This is the rim under the instrument hatch in a flying boat's foredeck. Take the opening's aft edge on the centreline as datum. The opening is 350 mm long and cuts away all the deck above a level sill. At the sill the hull's outside half breadth is 110 mm aft and 86 forward. The shell is 2.2 mm thick, and its inside may stray by 1 mm. The hatch's flat underside lies 0.6 above the sill. Six M4 screws hold it, at 42, 175 and 308 mm forward and 94, 85 and 76 mm either side. A foam seal 3 mm thick and 16 wide goes between and should be squeezed to 2. An instrument 120 wide and 240 long, or 264 over its feet, which are 104 wide, is centred at 165 mm and must pass through. Its lens, 40 across and 195 mm forward, stands 5 proud to port. Spray and green water land on top. Four needed yearly.

The rim joins a flat seal face to a curved deck and carries six threaded points. As one sintered PA12 piece it needs no tool, and no assembly but its six inserts.

The flange is 5 mm thick and its top lies 2 mm under the hatch. Six stops, 9 mm across and 2 mm high, meet the hatch when the screws are tight, so the foam is always squeezed by a third and can't be crushed. Each stop has a 5 mm bore for a heat-set insert, with an 11 mm boss below it for depth.

The opening is 296 mm long and narrows from 178 to 130 mm, following the hull. At the instrument's front corners it still leaves about 8 mm a side. End walls 6 mm thick rise to the deck and are bonded to it. Most of the outside stands 1.5 mm off the skin for gap-filling adhesive, and lands at the four corners locate it.

CAD program (CadQuery, mm):

```python
"""Fore coaming, in the boat's axes: x to starboard, y forward, z up from the keel.
The brief's datum, the opening's aft edge on the centreline, lies at y = 205; the sill lies at z = 362."""

import math
import cadquery as cq

SKIN = 2.2
GLUE = 0.1
FILL, LAND_L = 1.5, 16  # a formed skin's inside strays by up to 1: rigid pieces stand off it in gap-filling methacrylate, on lands that are dressed at the dry fit
CHINE = 7  # chines and rails are rounded this far to each side, so that the sheet follows them
HULL = [
    # foot y, z, crest y, z, sink, lean, full, bottom, lower rail, upper rail, ledge
    (1095, 24, 1095, 246, 48, -20, 2.0, 10, 5, 36, 96, 45, 181, 12),
    (1030, 22, 1030, 288, 19, -18, 2.0, 13 - 3, 5, 38, 97, 50, 183, 13),
    (960, 19, 960, 330, 4, -14, 2.0, 12, 5, 43, 100, 59, 185, 14),
    (850, 14, 850, 378, 2, -12, 2.2, 22, 6, 61, 105, 82, 190, 15),
    (650, 6, 650, 414, 2, -14, 2.4, 44, 8, 92, 113, 120, 198, 15),
    (400, 1, 400, 419, 2, -18, 2.5, 62, 10, 118, 120, 149, 206, 12),
    (100, 0, 100, 428, 2, -22, 2.5, 70, 12, 132, 123, 166, 209, 9),
    (-250, 7, -250, 444, 2, -24, 2.6, 52, 12, 128, 116, 168, 202, 7),
    (-600, 32, -600, 450, 2, -22, 2.7, 22, 8, 104, 86, 154, 170, 5),
    (-900, 76, -900, 450, 2, -16, 2.7, 12, 6, 66, 42, 126, 119, 2),
    (-1150, 126, -1110, 455, 2, -16, 2.7, 9, 6, 22, 15, 93, 66, 0),
    (-1330, 168, -1200, 476, 2, -14, 2.8, 8, 6, 17, 13, 60, 42, 0),
    (-1480, 204, -1262, 511, 2, 8, 3.0, 7, 6, 14, 13, 30, 32, 0),
    (-1580, 290, -1304, 560, 2, 14, 3.4, 7, 6, 14, 13, 24, 30, 0),
    (-1640, 450, -1352, 645, 2, 14, 3.8, 7, 6, 13, 13, 21, 28, 0),
    (-1710, 670, -1428, 788, 2, 13, 4.0, 6, 6, 11, 13, 18, 28, 0),
    (-1780, 890, -1518, 945, 2, 10, 4.0, 6, 6, 10, 13, 15, 28, 0),
    (-1845, 1090, -1628, 1090, 2, 7, 4.0, 6, 6, 9, 13, 12, 28, 0),
]


def blend(rows, count):
    """Rows at even steps, on curves that pass through the given ones and never overshoot them."""
    steps = [(math.dist(a[:2], b[:2]) + math.dist(a[2:4], b[2:4]) + max(abs(v - u) for u, v in zip(a[4:], b[4:]))) for a, b in zip(rows, rows[1:])]
    rates = [[(v - u) / h for u, v in zip(a, b)] for a, b, h in zip(rows, rows[1:], steps)]
    slopes = [rates[0], *([2 * p * q / (p + q) if p * q > 0 else 0 for p, q in zip(a, b)] for a, b in zip(rates, rates[1:])), rates[-1]]
    marks, out = [0], []
    for step in steps:
        marks.append(marks[-1] + step)
    for i in range(count):
        s = i * marks[-1] / (count - 1)
        k = min(sum(mark <= s for mark in marks), len(steps)) - 1
        t, h = (s - marks[k]) / steps[k], steps[k]
        out.append([(1 + 2 * t) * (1 - t) ** 2 * a + t * (1 - t) ** 2 * h * p + t * t * (3 - 2 * t) * b + t * t * (t - 1) * h * q for a, b, p, q in zip(rows[k], rows[k + 1], slopes[k], slopes[k + 1])])
    return out


def boat_section(length, lean, full, *chines):
    """Corners from the keel up over the rails, and the deck's curve: (half breadth, height)."""
    *chines, ledge = chines
    corners = [(0, 0), tuple(chines[:2])]
    for b, h in zip(chines[2::2], chines[3::2]):
        b0, h0 = corners[-1]
        drop = 8 * math.tanh((h - h0) / 20)
        corners += [(b - (b - b0) * drop / (h - h0) - ledge, h - drop), (b, h)]

    def deck(f):
        t = math.sin(f * math.pi / 2)
        return (b + lean * t) * math.sqrt(max(1 - abs(t) ** full, 0)), h + (length - h) * t
    return corners, deck


def half_section(before, row, after, wall):
    """One section: its keel and three points round each corner, and the points of its curve.
    It is drawn in by wall square to the surface."""
    def frame(r):
        foot, way = cq.Vector(-r[4], r[0], r[1]), cq.Vector(0, r[2] - r[0], r[3] - r[1])
        up = way.normalized()
        return (lambda p: foot + cq.Vector(p[0], 0, 0) + up * p[1]), *boat_section(way.Length, *r[5:])
    (put0, corners0, curve0), (put, corners, curve), (put1, corners1, curve1) = frame(before), frame(row), frame(after)
    ahead = cq.Vector(1, 0, 0).cross(put((0, 1)) - put((0, 0)))

    def inward(a, b, run):
        normal = ahead.cross((put(b) - put(a)).normalized())
        slope = run.dot(normal) / run.dot(ahead)
        return normal, wall * math.hypot(1, slope)

    def on_curve(f):
        normal, depth = inward(curve(f - 1e-4), curve(min(f + 1e-4, 1)), put1(curve1(f)) - put0(curve0(f)))
        return put(curve(f)) + normal * depth

    def reach(inside, end):
        for _ in range(24):
            middle = (inside + end) / 2
            inside, end = (middle, end) if on_curve(middle).x > 0.5 - row[4] else (inside, middle)
        return inside
    chain, mitres = [*corners, curve(0.05)], []
    for k, corner in enumerate(corners):
        run = put1(corners1[k]) - put0(corners0[k])
        (n, d), (m, e) = inward(chain[max(k - 1, 0)], chain[max(k, 1)], run), inward(corner, chain[k + 1], run)
        mitres.append(put(corner) + (n * d + m * e) * (1 / (1 + n.dot(m))))
    sides = [math.dist(a, b) for a, b in zip(corners, corners[1:])]
    runouts = [CHINE * math.tanh(0.47 * min(sides[k:k + 2]) / CHINE) for k in range(len(sides))]
    first, last = 0.05 * runouts[-1] / math.dist(*chain[-2:]), reach(0.5, 1)
    spots = [on_curve(first + (last - first) * k / 16) for k in range(17)]
    points = mitres[:1]
    for k, runout in enumerate(runouts, 1):
        ways = [(put(chain[i]) - put(chain[k])).normalized() for i in (k - 1, k + 1)]
        a, b = [mitres[k] + way * max(runout - (mitres[k] - put(chain[k])).dot(way), 0.5) for way in ways]
        b = spots[0] if k == len(runouts) else b
        points += [a, (a + b + mitres[k] * 2) * 0.25, b]
    return points, spots


def half_body(rows, count, wall):
    """The room inside the wall of the starboard half of a smooth body, reaching past the centre plane."""
    rows, wires = blend(rows, 4 * count + 1), []
    for k in range(0, len(rows), 4):
        points, spots = half_section(rows[max(k - 1, 0)], rows[k], rows[min(k + 1, 4 * count)], wall)
        back = [spots[-1], *(cq.Vector(-60, p.y, p.z) for p in (spots[-1], points[0])), points[0]]
        edges = [cq.Edge.makeLine(a, b) for a, b in zip(back, back[1:])]
        for i in range(0, len(points) - 1, 3):
            edges.append(cq.Edge.makeLine(points[i], points[i + 1]))
            edges.append(cq.Edge.makeSpline(points[i + 1:i + 4], parameters=[0, 1, 2]))
        edges.append(cq.Edge.makeSpline(spots, parameters=list(range(len(spots)))))
        wires.append(cq.Wire.assembleEdges(edges))
    return cq.Workplane(obj=cq.Solid.makeLoft(wires))


def hull(wall):
    return half_body(HULL, 60, wall)


def slab(x, y, z):
    return cq.Workplane(origin=(x[0], y[0], z[0])).box(x[1] - x[0], y[1] - y[0], z[1] - z[0], centered=False)


def starboard(shape, y, z):
    return shape.intersect(slab((0, 3000), y, z))


y0, y1, sill, b0, b1 = 205, 555, 362, 110, 86  # y from, to, sill, half breadths there
HATCH_R, HATCH_GAP, STOP_D = 10, 0.6, 9
SEAL_SQUEEZED = 2
SEAL_W = 16

hatch_screws = [(s * (b0 + (b1 - b0) * f - 5 - SEAL_W / 2), y0 + (y1 - y0) * f) for f in (0.12, 0.5, 0.88) for s in (-1, 1)]
top = sill + HATCH_GAP - SEAL_SQUEEZED

half = starboard(hull(SKIN + FILL), (y0 - 6, y1 + 6), (top - 5, 520))
coaming = half.union(half.mirror("YZ"))

room = hull(SKIN + GLUE)
for ends in ((y0 - 6, y0 + LAND_L), (y1 - LAND_L, y1 + 6)):
    land = starboard(room, ends, (top - 5, sill + LAND_L))
    coaming = coaming.union(land).union(land.mirror("YZ"))

hatch_cut = slab((-3000, 3000), (y0, y1), (top, 520)).edges("|X").fillet(HATCH_R)
coaming = coaming.cut(hatch_cut)

bosses = cq.Workplane(origin=(0, 0, top - 12)).pushPoints(hatch_screws).circle(5.5).extrude(10)
coaming = coaming.union(bosses)

inset = 5 + SEAL_W
hatch_ring = (
    cq.Workplane(origin=(0, 0, top))
    .polyline([
        (-b0 + inset, y0 + 6 + inset),
        (b0 - inset, y0 + 6 + inset),
        (b1 - inset, y1 - 6 - inset),
        (-b1 + inset, y1 - 6 - inset),
    ])
    .close()
    .extrude(20, both=True)
    .edges("|Z")
    .fillet(10)
)
coaming = coaming.cut(hatch_ring)

# the hatch is drawn down on these stops
stops = cq.Workplane(origin=(0, 0, top - 1)).pushPoints(hatch_screws).circle(STOP_D / 2).extrude(SEAL_SQUEEZED + 1)
holes = cq.Workplane(origin=(0, 0, top + SEAL_SQUEEZED)).pushPoints(hatch_screws).circle(2.5).extrude(-10)

result = coaming.union(stops).cut(holes)
```
